- Fixed rear end of the band that crosses a wafer grinder. It carries the hood's hinges and the signal tower, and closes an air passage behind the wet room.
- Datum: the hinge pin's axis, midway between two side walls 164.2 mm apart.
- Hinges: two, with 8 N m of friction each. Their leaves lie on a level face 6 mm below the pin. M5 screws are 18 mm behind it, at 30 and 66 mm each side.
- Tower: 0.32 kg, on an M20 pole 76 mm behind the pin. A tapped plate under the top takes all these threads.
- The hood's rear edge is 3 mm in front. A sloping shelf below catches drips; it ends 5 mm behind and 64 mm below.
- Mist pipe: 50.8 mm, 17 mm right and 136 below, ending 145 behind. A hose cuff needs its last 35 mm.
- Machine body: rear face 83 behind; the lower skin's top edge is 446 below.
- Splashes outside, moving air inside. Quantity: 40 a year.

- **Form:** one 304 sheet, 164.2 mm wide, cut and folded three times, then pickled and polished. Top, back and both returns are a single piece, so no joint runs across the outside.
- **Thickness:** 2.66 mm, for the hinges. If the sheet alone took their 16 N m at the screw row, the stress would be 16,000/(142 x 2.66²/6) = 95 MPa. At 1.9 mm it would be 187 MPa, close to this steel's yield of about 210 MPa.
- **Top:** level, with four 5.5 mm holes for the hinges and one of 20.5 mm for the tower's pole. The screws pass through to the tapped plate.
- **Front return:** it drops 58 mm to the shelf, 3 mm behind the pin. Water from the hinge gap falls in front of it and stays out of the air passage.
- **Back:** it stands 110 mm behind the pin, which leaves the 35 mm of pipe for the hose cuff.
- **Lower return:** 26 mm deep, it closes the band's underside to within 1 mm of the body.

The part in build123d (millimetres):

```python
"""Chamber back. The fixed end of the stainless band; it carries the hinges and the tower.

The origin lies midway between the side walls, 192 in front of the hinge pin's axis and 6 below it; y points to the rear and z up.
"""

import math
from build123d import *

INOX = 1.9  # stainless
BACK = 275
SEAM_Z = 895
HOOD_X = -187
CHAMBER_W = 168
HOOD_TOP = 1335
HINGE_Y = 192
HINGE_XS = (-48, 48)
HINGE_HOLES = (36, 36)
CHAMBER_BACK, BACK_T = 302, 2.66  # the back is a gauge heavier, for the hinges
MIST_X = -170
MIST_Z = 1205
MIST_D = 50.8
TOWER_Y = 268
RIGHT = (1, 0, 0)
REAR = (0, 1, 0)
UP = (0, 0, 1)
CUT = Mode.SUBTRACT


def facing(x, y, z, way):
    """A place whose z axis points along way; where that is level, its y axis points up."""
    across = Vector(UP).cross(Vector(way))
    return Plane(origin=(x, y, z), x_dir=across if across.length else RIGHT, z_dir=way).location


def side_view(x=0, y0=0, z0=0):
    """A sketch plane in the machine's y and z, for a piece whose origin lies at y0, z0."""
    return Plane(origin=(x, -y0, -z0), x_dir=REAR, z_dir=RIGHT)


def boss(d, z0, z1, at=((0, 0),), mode=Mode.ADD):
    with Locations(*[(x, y, (z0 + z1) / 2) for x, y in at]):
        Cylinder(d / 2, abs(z1 - z0), mode=mode)


def bore(d, z0, z1, at=((0, 0),)):
    boss(d, z0, z1, at, CUT)


def drill(d, depth, mouths, out):
    """Holes into a face that looks along out."""
    with Locations(*[facing(*mouth, out) for mouth in mouths]):
        bore(d, 0, -depth)


def run(path, t=0, shift=0):
    """Lines and arcs along corners (u, v) or (u, v, radius), shift to their left. In sheet of thickness t a plain corner is a bend of inner radius t."""
    points = [Vector(*corner[:2]) for corner in path]
    ways = [(b - a).normalized() for a, b in zip(points, points[1:])]
    aside = [Vector(-way.Y, way.X) * shift for way in ways]
    edges, last = [], points[0] + aside[0]
    for k, corner in enumerate(path[1:-1]):
        turn = math.atan2(ways[k].cross(ways[k + 1]).Z, ways[k].dot(ways[k + 1]))
        radius = corner[2] if len(corner) > 2 else 2 * t if turn > 0 else t
        reach = radius * math.tan(abs(turn) / 2)
        start, end = points[k + 1] - ways[k] * reach + aside[k], points[k + 1] + ways[k + 1] * reach + aside[k + 1]
        edges.append(Edge.make_line(last, start))
        if radius:
            edges.append(Edge.make_tangent_arc(start, ways[k], end))
        last = end
    return [*edges, Edge.make_line(last, points[-1] + aside[-1])]


def folded(path, t):
    """The section of a bent sheet that lies to the left of its path."""
    near, far = run(path, t), run(path, t, t)
    return Face(Wire([*near, Edge.make_line(near[-1] @ 1, far[-1] @ 1), *far[::-1], Edge.make_line(far[0] @ 0, near[0] @ 0)]))


CAP_Y = HINGE_Y + 3
SHELF_Z = 1275
HINGE_BOLT_XS = [x + u for x in HINGE_XS for u in (-HINGE_HOLES[0] / 2, HINGE_HOLES[0] / 2)]
CAP_BOLT_Y = HINGE_Y + HINGE_HOLES[1] / 2

with BuildPart() as back:
    with BuildSketch(side_view(0, 0, HOOD_TOP)):
        add(folded([(BACK + 1, SEAM_Z + 1), (CHAMBER_BACK, SEAM_Z + 1), (CHAMBER_BACK, HOOD_TOP), (CAP_Y, HOOD_TOP), (CAP_Y, SHELF_Z + INOX)], BACK_T))
    extrude(amount=CHAMBER_W / 2 - INOX, both=True)
    bore(20.5, 0, -BACK_T, [(0, TOWER_Y)])
    bore(5.5, 0, -BACK_T, [(x, CAP_BOLT_Y) for x in HINGE_BOLT_XS])
    drill(MIST_D + 0.2, BACK_T, [(MIST_X - HOOD_X, CHAMBER_BACK, MIST_Z - HOOD_TOP)], REAR)

result = back.part
```
